A small upright lug with an eye is wanted for each lap strap of a 1/32 ejection seat model. It is the loose connector that a pilot would pull across his lap, so it has to stand up from the strap and be seen from the front.

It is glued on a flat strap, 1.8 mm wide. From the line where the lug rises, there are 3.2 mm of plain strap rearward before a buckle begins. Nothing limits it above.

Worst load: a paint brush at the very top, 0.05 N, which must neither bend it for good nor peel it off. Thickness is limited to 0.2 mm, and the smallest opening that our shop can make is 0.3 mm. There are two on a seat and we make 400 seats a year.

The lug needs a foot for glue and a tab for show, so it is one strip of 0.15 mm brass foil, laser cut and folded once.

The foot runs 2.2 mm rearward from the fold line, which leaves 1 mm before the buckle. At 1.1 mm wide, the lug sits well within the 1.8 mm strap. The tab is 2.6 mm long and folded up by 75°, with rounded top corners and a 0.4 mm eye, 0.35 mm from each side. The fold's inside radius is 0.5 mm, over three thicknesses.

A brush at the top gives 0.05 x 2.6 = 0.13 N·mm at the fold. The stress there is 0.13 / (1.1 x 0.15² / 6) = 32 MPa. On the glue, about 1.8 mm of flat foot turns the same moment into roughly 0.2 MPa of peel, which is little for cyanoacrylate.

CAD program (CadQuery, mm):

```python
"""Lap lug."""

from math import cos, radians, sin, tan
import cadquery as cq

FOIL = 0.15  # of the harness; cut by laser, not etched
FOLD_R = 0.5
EYE_D = 0.4
LAP_LUG_BASE, LAP_LUG_TIP, LAP_LUG_FOLD, LAP_LUG_W = 2.2, 2.6, 75, 1.1

c, s = cos(radians(LAP_LUG_FOLD)), sin(radians(LAP_LUG_FOLD))
tip_y, tip_z = -LAP_LUG_TIP * c, LAP_LUG_TIP * s + FOIL / 2  # middle of the foil
miter = FOIL / 2 * tan(radians(LAP_LUG_FOLD / 2))

# Side view of the foil, with the fold still sharp
part = (
    cq.Workplane("YZ")
    .polyline([
        (LAP_LUG_BASE, 0),
        (LAP_LUG_BASE, FOIL),
        (miter, FOIL),
        (tip_y + FOIL / 2 * s, tip_z + FOIL / 2 * c),
        (tip_y - FOIL / 2 * s, tip_z - FOIL / 2 * c),
        (-miter, 0),
    ])
    .close()
    .extrude(LAP_LUG_W / 2, both=True)
)

# Inside and outside of the fold
part = part.edges(cq.selectors.NearestToPointSelector((0, miter, FOIL))).fillet(FOLD_R)
part = part.edges(cq.selectors.NearestToPointSelector((0, -miter, 0))).fillet(FOLD_R + FOIL)

# Rounded tip
part = part.faces(">Z").edges("not |X").fillet(0.45)

# Eye, square to the folded leg
eye = (
    cq.Workplane(cq.Plane(origin=(0, 0, FOIL / 2), xDir=(1, 0, 0), normal=(0, s, c)))
    .center(0, LAP_LUG_W / 2 - LAP_LUG_TIP)
    .circle(EYE_D / 2)
    .extrude(FOIL, both=True)
)

result = part.cut(eye)
```
